We need a rack for three bunches of keys inside a shallow wall box. It sits on the flat steel rear panel and is joined to it for good before painting.

From the middle of the panel's lower edge, the rack's own lower edge is 110 mm up. The keys are seen and taken through a window that runs from 25 mm left to 47 mm right and from 29 to 140 mm up. Its glass is 45 mm in front of the panel. Keys are up to 100 mm long, and a chain lies on the floor up to 6 mm high.

Each bunch weighs 5 N. In an emergency someone may snatch a key straight down with 50 N, and the rack must not bend. Knocks on the wall must not shake keys off. Annual need: 4,000, for dry rooms.

Three hooks grow out of one strip, so a single blank does the job. It is laser cut from 2 mm S355, and all the hooks are formed together on the press brake, in a simple Z tool with 3 mm inside radii.

The strip is 64 x 10 mm and flat for spot welding. The hooks stand 20 mm apart, so even the left one is inside the window. Each rises behind the keys, comes forward and turns up again. The gap between tip and panel is 10 mm, and the tip stands 7 mm above the seat, which keeps keys on when the wall is knocked. The seat is 125 mm above the panel's lower edge, ample for 100 mm keys.

A hook is 3 mm wide. With 50 N against the tip the lever is 9 mm, so 450 / 2 = 225 MPa in bending, plus 8 MPa direct. S355 holds that; soft sheet might not. The tips' corners are rounded to 1.2 mm. The strip is tumbled and powder coated with the case.

The part in CadQuery (millimetres):

```python
"""Hook strip. The origin is the middle of the lower edge; z points away from the wall."""

import cadquery as cq

HOOKS, HOOK_PITCH, HOOK_W = 3, 20, 3
HOOK_Z, HOOK_OUT = 14, 10
HOOK_T, HOOK_BEND_R, HOOK_TIP, HOOK_R = 2, 3, 8, 1.2
STRIP_W = 64
STRIP_H = 10

# straight lengths between the bends
mid_r, outer_r = HOOK_BEND_R + HOOK_T / 2, HOOK_BEND_R + HOOK_T
foot = HOOK_Z - mid_r
riser = HOOK_OUT - 2 * mid_r
tip = HOOK_TIP - mid_r

hook = (
    cq.Workplane("YZ")
    .hLine(foot)
    .tangentArcPoint((outer_r, outer_r))
    .vLine(riser)
    .tangentArcPoint((HOOK_BEND_R, HOOK_BEND_R))
    .hLine(tip)
    .vLine(HOOK_T)
    .hLine(-tip)
    .tangentArcPoint((-outer_r, -outer_r))
    .vLine(-riser)
    .tangentArcPoint((-HOOK_BEND_R, -HOOK_BEND_R))
    .hLine(-foot)
    .close()
    .extrude(HOOK_W / 2, both=True)
    .edges("|Z")
    .edges(">Y")
    .fillet(HOOK_R)
)

strip = (
    cq.Workplane("XY")
    .box(STRIP_W, STRIP_H, HOOK_T, centered=(True, False, False))
    .edges("|Z")
    .fillet(HOOK_R)
)
for i in range(HOOKS):
    strip = strip.union(hook.translate(((i - (HOOKS - 1) / 2) * HOOK_PITCH, 0, 0)))

result = strip
```
